An M12 panel plug needs a seat on the side of a tape head. Take the centre of the seat's upper face as datum, with the plug's axis as "up".

The plug goes through from below. It needs a 12.2 mm hole, its 16 mm collar bears underneath, and a nut 17 mm across flats goes on top. The frame's flat outer face is 25.5 mm to the right, parallel to the plug's axis. The plate behind that face is 2.5 mm thick, and its edge stays at least 5 mm below the datum as far as 18 mm back. It offers an M4 clearance hole 22.5 mm down and 10.5 mm back, and a fixed 3 mm pin 30 mm down in line with the plug.

Allow a 50 N tug along the plug's axis. The seat mustn't turn when someone tightens a cable. The surroundings are dusty, and the finish gets scratched by plugging. Yearly need: 400.

The seat and the frame's face are square to each other, so an L of sheet with a single bend joins them. It is laser-cut from 2 mm stainless 304. Scratches from plugging don't matter on it, and it needs only tumbling, with no coating.

The top reaches 11.5 mm past the plug's axis, enough for the nut's corners at 9.8 mm. The leg lies on the outside of the frame and runs 36 mm down, past both fixing points. One M4 screw clamps it through a 4.5 mm hole. The pin sits in a 3.3 mm hole and stops the bracket from turning about that screw.

The bracket is 35 mm wide. A 50 N tug, 25.5 mm from the frame, bends the top with 1,275 N mm. Across 35 by 2 mm, or 23 mm³, that is 55 MPa, far below the yield of 304. The free corners are rounded to 2 mm for hands.

The model, in CadQuery:

```python
"""Connector bracket."""

import cadquery as cq

M4_CLEAR = 4.5
CUT_PLAY = 0.3  # round a part in a laser-cut hole
INNER = 36  # from the tape head's middle, as PLUG_X is, to the inside of the frame's plate
PLATE_T = 2.5
OUTER = INNER + PLATE_T
PLUG_X = 13
BRACKET_T, BRACKET_LEFT, BRACKET_NEAR, BRACKET_FAR, BRACKET_LEG, BRACKET_CORNER = 2, 11.5, 17, 18, 36, 2
BRACKET_SCREW = (10.5, -22.5)
BRACKET_PIN = (0, -30)
BRACKET_PIN_D = 3
PLUG_HOLE = 12.2

BRACKET_HOLES = [(BRACKET_SCREW, M4_CLEAR), (BRACKET_PIN, BRACKET_PIN_D + CUT_PLAY)]

x = OUTER - PLUG_X  # the leg's face against the plate

# The section of the sheet, bent to an inside radius of one thickness
bracket = (
    cq.Workplane("XZ", origin=(0, BRACKET_FAR, 0))
    .moveTo(-BRACKET_LEFT, 0)
    .lineTo(x - BRACKET_T, 0)
    .tangentArcPoint((x + BRACKET_T, -2 * BRACKET_T), relative=False)
    .lineTo(x + BRACKET_T, -BRACKET_LEG)
    .lineTo(x, -BRACKET_LEG)
    .lineTo(x, -2 * BRACKET_T)
    .tangentArcPoint((x - BRACKET_T, -BRACKET_T), relative=False)
    .lineTo(-BRACKET_LEFT, -BRACKET_T)
    .close()
    .extrude(BRACKET_NEAR + BRACKET_FAR)
    .edges("(|Z and <X) or (|X and <Z)")
    .fillet(BRACKET_CORNER)
)

bracket = bracket.cut(cq.Workplane("XY").circle(PLUG_HOLE / 2).extrude(-BRACKET_T))
for centre, d in BRACKET_HOLES:
    bracket = bracket.cut(
        cq.Workplane("YZ", origin=(x, 0, 0)).moveTo(*centre).circle(d / 2).extrude(BRACKET_T)
    )

result = bracket
```
